This wheel takes the motor's torque in a helicopter servo and hands it to a steel pinion on which it is fixed for good. Measure heights from the pinion's foot.

- Steel pinion: a collar 3.6 mm across from 0 to 0.4, then 12 teeth of module 0.2, 2.92 over the tips, up to 3.25.
- Under it, a fixed boss 2.4 across reaches up to 0. The floor round the boss is at -0.9.
- Motor pinion: brass, 9 teeth, module 0.2, 20°, shifted out 0.4 module, at 5.2 mm centres, from -0.75 to 1.25. Reduction 4.67:1.
- Room: 9.1 across; another wheel passes at 2.15.

The tooth force is 4.4 N with the motor stalled. It spins at up to 10,500 rpm and reverses constantly, so keep it light and quiet, from -20 to 60 °C in an aluminium case.

Constant reversing at 10,500 rpm favours a light wheel, and 4.4 N is little enough for plastic. Acetal has under a fifth of steel's density, and runs well on brass. It is injected round the steel pinion, which saves a joint: the plastic closes above and below the collar, and fills the pinion's lowest tooth gaps to take the torque.

It has 42 teeth, 8.8 mm over the tips, and a face of 1.9 mm for nearly the whole width of the motor pinion. To reach down there, the wheel hangs 0.75 mm below the pinion's foot, 0.15 above the floor. A recess 2.8 across clears the boss by 0.2 all round.

Warmed by 40 K, the wheel's radius grows by about 0.019 mm, the case's centres by only 0.005. The teeth are thinned by 0.05 mm, which covers that with room for moisture and moulding scatter.

The part in build123d (millimetres):

```python
"""First wheel. The composite gear's acetal wheel, moulded round the collar and the teeth of its steel pinion, whose origin it shares."""

import math
from collections import namedtuple
from build123d import *

Mesh = namedtuple("Mesh", "module pinion wheel centres backlash")
END_CENTRES, MOULDED_BACKLASH = 5.6, 0.03
MESH_1 = Mesh(0.2, 9, 42, 5.2, 0.05)  # with room for the acetal to swell when warm
MESH_2 = Mesh(0.2, 12, 43, END_CENTRES, MOULDED_BACKLASH)
MESH_4 = Mesh(0.3, 10, 30, 6, 0.02)  # its wheel is hobbed
PRESSURE_ANGLE = 20
PINION_SHIFT, ADDENDUM, DEDENDUM, ROOT_ROUND = 0.4, 0.9, 1.25, 0.3  # in modules
OUTPUT_X = -6
MIDDLE_X = OUTPUT_X + MESH_4.centres
DECK = 16.2
WHEEL_GAP = 0.15
MIDDLE_FLOAT = 0.2
FIRST_GEAR_Z, FIRST_WHEEL_FACE, FIRST_PINION_LENGTH = 17.1, 1.9, 3.25
FIRST_DISH = FIRST_GEAR_Z - DECK - WHEEL_GAP  # the wheel hangs so far down round its boss
KEY_COLLAR_D, KEY_COLLAR_T = 3.6, 0.4  # on the first pinion: it keys the moulded wheel on
DISH_ROOM = 0.4
WASHER_T = 0.1
THIRD_GEAR_Z = FIRST_GEAR_Z + FIRST_PINION_LENGTH + WASHER_T
THIRD_GEAR_HEIGHT = 4.05
HIGH_CEILING = THIRD_GEAR_Z + THIRD_GEAR_HEIGHT + MIDDLE_FLOAT
Pin = namedtuple("Pin", "x d length foot boss_d boss_top ceiling")
PIN_PRESS = 0.01
MIDDLE_PIN = Pin(MIDDLE_X, 1.2 + PIN_PRESS, 10, 16, 2.4, FIRST_GEAR_Z, HIGH_CEILING)
UP = (Align.CENTER, Align.CENTER, Align.MIN)


def level(z):
    return Plane.XY.offset(z)


def polar(radius, angle):
    return radius * math.cos(angle), radius * math.sin(angle)


def involute(angle):
    return math.tan(angle) - angle


def tip_radius(module, teeth, shift):
    return module * (teeth / 2 + ADDENDUM + shift)


def involute_teeth(module, teeth, shift, backlash, phase):
    """A spur gear's outline: involute flanks, radial under the base circle, and fully rounded roots."""
    pressure = math.radians(PRESSURE_ANGLE)
    base, root, tip = module * teeth / 2 * math.cos(pressure), module * (teeth / 2 - DEDENDUM + shift), tip_radius(module, teeth, shift)
    foot = root + ROOT_ROUND * module
    at_base = (math.pi / 2 + 2 * shift * math.tan(pressure) - backlash / module) / teeth + involute(pressure)
    flank = [(r, at_base - involute(math.acos(min(base / r, 1)))) for r in (foot + (tip - foot) * k / 5 for k in range(6))]
    pitch, edges = 2 * math.pi / teeth, []
    for middle in (pitch * (k + phase) for k in range(teeth)):
        rising, falling = ([Vector(polar(r, middle + side * half)) for r, half in flank] for side in (-1, 1))
        edges += [Edge.make_spline(rising), Edge.make_three_point_arc(rising[-1], polar(tip, middle), falling[-1]), Edge.make_spline(falling),
                  Edge.make_three_point_arc(falling[0], polar(root, middle + pitch / 2), polar(foot, middle + pitch - flank[0][1]))]
    with BuildSketch() as outline:
        make_face(edges)
    return outline.sketch


def wheel_shift(mesh):
    """The shift at which the wheel meets its pinion at the mesh's centres."""
    pressure, teeth = math.radians(PRESSURE_ANGLE), mesh.pinion + mesh.wheel
    working = math.acos(mesh.module * teeth / 2 * math.cos(pressure) / mesh.centres)
    return (involute(working) - involute(pressure)) * teeth / (2 * math.tan(pressure)) - PINION_SHIFT


def pinion_teeth(mesh):
    return involute_teeth(mesh.module, mesh.pinion, PINION_SHIFT, 0, 0.5)


def wheel_teeth(mesh):
    return involute_teeth(mesh.module, mesh.wheel, wheel_shift(mesh), mesh.backlash, 0)


insert = True

with BuildPart() as wheel:
    extrude(level(-FIRST_DISH) * wheel_teeth(MESH_1), FIRST_WHEEL_FACE)
    with Locations((0, 0, -FIRST_DISH)):
        Cylinder((MIDDLE_PIN.boss_d + DISH_ROOM) / 2, FIRST_DISH, align=UP, mode=Mode.SUBTRACT)
    if insert:
        Cylinder(KEY_COLLAR_D / 2, KEY_COLLAR_T, align=UP, mode=Mode.SUBTRACT)
        extrude(pinion_teeth(MESH_2), FIRST_PINION_LENGTH, mode=Mode.SUBTRACT)

result = wheel.part
```
